A folding screen turns on two hinges. Each hinge has two feet, screwed to thin steel sheet: 1.2 thick in the drawer, 1.0 in the lid. The sheet is too weak for them, so every foot needs a local reinforcement. One part should serve all four places, left and right.

Datum: the first screw; u outward to the sheet's side flange, v along the screw row toward the hinge axis.
- Three M3 screws at v 0, 13 and 26, u 0. They enter from the foot's side, and nothing may stand out behind the sheet.
- The side flange's bend starts at u 62.4.
- Free space: u from -11, v from -7 to 59.5, and up to 4 between sheet and foot.
- Load: 19.5 N m about the hinge axis when someone pushes the open screen against its stop.
- 12,000 a year.

The reinforcement has two jobs: hold threads, and carry the moment to where the sheet is stiff, at its side flange.

A plain plate of S235, 71 x 64 x 3, does both. It is laser-cut, tapped and spot-welded to the sheet, then coated with it. It reaches to u 62, just short of the flange's bend, so the thin floor is not left to bend on its own. Along the screw row it runs from v -5 to 59, most of the space, because a long plate lowers the pull on the screws. If the plate's far edge is the fulcrum, the first screw takes 19,500 x 59 / (59² + 46² + 33²) = about 170 N.

Three millimetres give an M3 screw six turns; the bare sheet would give two.

The threads go right through and the plate has no top or bottom, so turned over it fits the other side.

The part in CadQuery (millimetres):

```python
"""Hinge seat. Spot-welded to the sheet of drawer or lid, it leads a foot's 19.5 N m at the stop out to the side flange.
The origin is a corner of the plate, at mid-thickness; x runs along u and y along v, and the first screw is at x 9, y 5."""

import cadquery as cq

CORNER_R = 3
SEAT, SEAT_T, SEAT_HOLES = (71, 64), 3, [(9, 5 + 13 * k) for k in range(3)]

seat = (
    cq.Workplane("XY")
    .box(*SEAT, SEAT_T, centered=(False, False, True))
    .edges("|Z")
    .fillet(CORNER_R)
)
holes = (
    cq.Workplane("XY")
    .pushPoints(SEAT_HOLES)
    .circle(3 / 2)
    .extrude(SEAT_T, both=True)
)

result = seat.cut(holes)
```
